Design the last gear in the drive of a rock and clay cutting drum. There is one at each end of the drum, so two a year.
- It meshes with an idler of 25 teeth, module 20, pressure angle 20 degrees and 100 mm wide. The centres are 700 mm apart.
- It sits on a splined shaft: 28 teeth of module 6 at 25 degrees, 180 mm over the teeth. A spacer and a bolted end plate hold it lengthwise.
- The case's inner wall is 490 mm from the shaft's axis.
- Peak torque is 47.5 kN m at 40 rpm, with shocks when the drum hits stones.
- It runs in an oil bath, and the case is opened only between jobs.

A centre distance of 700 mm at module 20 means 70 teeth in the pair, so this wheel has 45. Its pitch diameter is 900 mm and its tips reach 468 mm, which leaves 22 mm to the case.

The peak torque puts 106 kN on the teeth. Over 100 mm of width and module 20 that is 53 MPa before the tooth-form factors, a moderate load for hardened 42CrMo4 that leaves room for shocks. The roots are fully rounded.

The spline carries the torque at about 20 MPa on its flanks, so the wheel needs no hub and stays a flat disc.

For two pieces a flame-cut blank is cheaper than a forging. The teeth are milled and hardened, and the splines in the bore are slotted one by one. Four 9 mm holes on a 300 mm radius hold the blank down for milling and later let oil through.

The wheel weighs about 480 kg, the case's wall is in the way of a sling round the teeth, and the 9 mm holes are plain and too small to lift by. So its outer face has two M20 holes, tapped 40 mm deep and opposite each other on the 300 mm radius, midway between the oil holes, for a lifting bracket.

CAD program (CadQuery, mm):

```python
"""Drum wheel."""

import math
import cadquery as cq


def sin(a): return math.sin(math.radians(a))


def cos(a): return math.cos(math.radians(a))


def tan(a): return math.tan(math.radians(a))


def polar(r, a): return (r * cos(a), r * sin(a))


def ring_of(r, count, first=0): return [polar(r, first + 360 * k / count) for k in range(count)]


CLEAR = {3: 3.4, 8: 9, 16: 17.5, 20: 22, 24: 26, 36: 39}
MODULE, ADDENDUM, BACKLASH = 20, 18, 1
WHEEL_TEETH = 45
GEAR_W = 100
SPLINE_MODULE, SPLINE_TEETH, SPLINE_ANGLE, SPLINE_PLAY = 6, 28, 25, 0.2
LIFT_D, LIFT_PITCH, LIFT_DEPTH = 20, 2.5, 40
LIFT_HOLES = ring_of(300, 2)  # for a lifting bracket, midway between the oil holes


def flank_angle(r, module, teeth, pressure, thinner):
    """Half the angle that an involute tooth takes up at radius r."""
    pitch_r = module * teeth / 2
    roll = math.acos(min(pitch_r * cos(pressure) / r, 1))
    return math.degrees((math.pi * module / 2 - thinner) / 2 / pitch_r + tan(pressure) - math.radians(pressure) - math.tan(roll) + roll)


def gear(teeth):
    """Milled teeth, one of them on +x: three arcs follow each involute, and the root is fully round."""
    pitch_r = MODULE * teeth / 2
    start, tip = max(pitch_r - 0.85 * MODULE, pitch_r * cos(20)), pitch_r + ADDENDUM
    flank = [(r, flank_angle(r, MODULE, teeth, 20, BACKLASH)) for r in (start + (tip - start) * (k / 6) ** 1.5 for k in range(7))]
    outline = cq.Workplane("XY").moveTo(*polar(start, -flank[0][1]))
    for a in (360 * k / teeth for k in range(teeth)):
        up = [polar(r, a - half) for r, half in flank]
        down = [polar(r, a + half) for r, half in reversed(flank)]
        for k in (0, 2, 4):
            outline = outline.threePointArc(up[k + 1], up[k + 2])
        outline = outline.threePointArc(polar(tip, a), down[0])
        for k in (0, 2, 4):
            outline = outline.threePointArc(down[k + 1], down[k + 2])
        outline = outline.tangentArcPoint(polar(start, a + 360 / teeth - flank[0][1]), relative=False)
    return outline.close()


def gear_holes(teeth):
    """Oil holes, through which the blank is also screwed down for milling."""
    return ring_of(round(MODULE * teeth / 3, -1), 4, 45)


def toothed(module, teeth, pressure, thinner, radii):
    """Corner points of teeth whose flanks are straight between the radii."""
    flank = [(r, flank_angle(r, module, teeth, pressure, thinner)) for r in radii]
    return [polar(r, 360 * k / teeth + side * half) for k in range(teeth) for side in (-1, 1) for r, half in flank[::-side]]


def spline_hole():
    """Splined bore, 28 teeth of module 6 at 25 degrees."""
    return toothed(SPLINE_MODULE, SPLINE_TEETH, SPLINE_ANGLE, -2 * SPLINE_PLAY, [SPLINE_MODULE * SPLINE_TEETH / 2 + k for k in (-4.7, -1, 3, 7)])


bore = cq.Workplane("XY").polyline(spline_hole()).close().extrude(GEAR_W)

result = (
    gear(WHEEL_TEETH)
    .extrude(GEAR_W)
    .cut(bore)
    .faces(">Z")
    .workplane(origin=(0, 0, GEAR_W))
    .pushPoints(gear_holes(WHEEL_TEETH))
    .hole(CLEAR[8])
    # tapped M20 in the outer face, drilled three pitches deeper
    .pushPoints(LIFT_HOLES)
    .cboreHole(LIFT_D - LIFT_PITCH, LIFT_D, LIFT_DEPTH, depth=LIFT_DEPTH + 3 * LIFT_PITCH)
)
```
